Three light sensors watch the carriage of a 1.3 m linear axis, and hirers move them to suit each job. This piece holds them along the side of the base. X is from the base's motor end, Z from the wall.

- Base side: a continuous slot at Z 15.5 with M3 square nuts in it.
- Sensors: 13.5 mm wide, underside at Z 18, centred 9.25 mm off the base. Each is held by two M3 screws in a loose plate 13 mm wide and 3 mm thick.
- Sensor positions: anywhere from X 72 to 1,230.
- Each sensor has a 2 mm lead, 1.4 m long. Leads and spare length must lie out of the way and leave at the motor end.
- The motor is 29 mm off the base, as far as X 85. Screws there cannot be reached.
- Load: a few grams, and the odd knock.
- 500 a year, other lengths later.

Sensors that can stand anywhere need the same section all along, so this is an extrusion in 6063-T6, 18.5 mm wide and 18 mm high, standing 2 mm off the wall.

The front is a way for the sensors' nut plates, 13.5 mm wide and 3.5 mm high. Above it, two lips 14.5 mm apart keep each sensor square. Behind it lies a duct 14.5 × 7.5 mm for the leads. The two are open to each other and to the front, so a lead drops in wherever its sensor stands.

The channel starts at X 30 and runs to the base's far end, which leaves room for the leads to come out behind the motor.

Three countersunk M3 screws hold it through the inner wall. Their heads lie 0.1 mm below the surface, so nut plates slide past. They go in through 7.2 mm holes in the outer wall. The first is at X 150, clear of the motor.

CAD program (CadQuery, mm):

```python
"""Sensor channel."""

import cadquery as cq

CLEAR = {3: 3.4, 4: 4.5, 5: 5.5}
FLUSH_HEAD = (6.72, 1.86, 2)                                            # ISO 10642 M3: head, height, key
BASE_L = 1308
SLOT_Z = 15.5
CHANNEL_W, CHANNEL_BACK, CHANNEL_FACE, CHANNEL_TOP = 18.5, 2, 18, 20
CHANNEL_START, CHANNEL_WALL = 30, 2             # the leads leave its open end behind the motor
CHANNEL_OPEN, CHANNEL_NUT_W, CHANNEL_NUT_Z = 10.5, 13.5, (13.5, 17)
DUCT_OPEN, DUCT_Z = 9, (3.5, 11)                # open to the front all along, so a lead drops in wherever its sensor stands
SERRATIONS, SERRATION_PITCH, SERRATION_R = 8, 2, 0.35
CHANNEL_SCREW_END, CHANNEL_ACCESS_D = 22, 7.2
CHANNEL_HEAD_UNDER = 0.1            # the countersunk heads lie below the wall of the nuts' way
CHANNEL_SCREW_FIRST = 150           # clear of the motor
CHANNEL_SCREW_X = [CHANNEL_SCREW_FIRST, BASE_L / 2, BASE_L - CHANNEL_SCREW_END]


def both_sides(half):
    """The corners of a symmetric outline from those of its right half."""
    return [*half, *[(-x, y) for x, y in reversed(half)]]


def channel_section():
    """About its own middle in Y: the way of the sensors' nuts in front, the duct of their leads behind it."""
    side, inner, lip, nut, ledge = CHANNEL_W / 2, CHANNEL_W / 2 - CHANNEL_WALL, CHANNEL_OPEN / 2, CHANNEL_NUT_W / 2, DUCT_OPEN / 2
    points = both_sides([(side, CHANNEL_BACK), (side, CHANNEL_TOP), (inner, CHANNEL_TOP), (inner, CHANNEL_FACE), (lip, CHANNEL_FACE),
                         (lip, CHANNEL_NUT_Z[1]), (nut, CHANNEL_NUT_Z[1]), (nut, CHANNEL_NUT_Z[0]), (ledge, CHANNEL_NUT_Z[0]), (ledge, DUCT_Z[1]),
                         (inner, DUCT_Z[1]), (inner, DUCT_Z[0])])
    ledge_corners = cq.selectors.BoxSelector((-ledge - 0.1, DUCT_Z[1] - 0.1, -1), (ledge + 0.1, CHANNEL_NUT_Z[0] + 0.1, 1))
    return (
        cq.Sketch()
        .polygon([*points, points[0]])
        .vertices("<Y or >Y").fillet(0.5)
        .reset()
        .vertices(ledge_corners).fillet(0.5)
        .reset()
    )


channel = cq.Workplane("YZ", origin=(CHANNEL_START, 0, 0)).placeSketch(channel_section()).extrude(BASE_L - CHANNEL_START)

serrations = (
    cq.Workplane("YZ", origin=(CHANNEL_START, -CHANNEL_W / 2, (CHANNEL_BACK + CHANNEL_TOP) / 2))
    .rarray(1, SERRATION_PITCH, 1, SERRATIONS)
    .circle(SERRATION_R)
    .extrude(BASE_L - CHANNEL_START)
)
channel = channel.cut(serrations)

seats = cq.Workplane("XZ", origin=(0, CHANNEL_NUT_W / 2, SLOT_Z))
screws = [(x, 0) for x in CHANNEL_SCREW_X]
access = seats.pushPoints(screws).circle(CHANNEL_ACCESS_D / 2).extrude(CHANNEL_W)
channel = (
    channel.cut(access)
    .copyWorkplane(seats)
    .pushPoints(screws)
    .cskHole(CLEAR[3], FLUSH_HEAD[0] + 2 * CHANNEL_HEAD_UNDER, 90)
)

result = channel
```
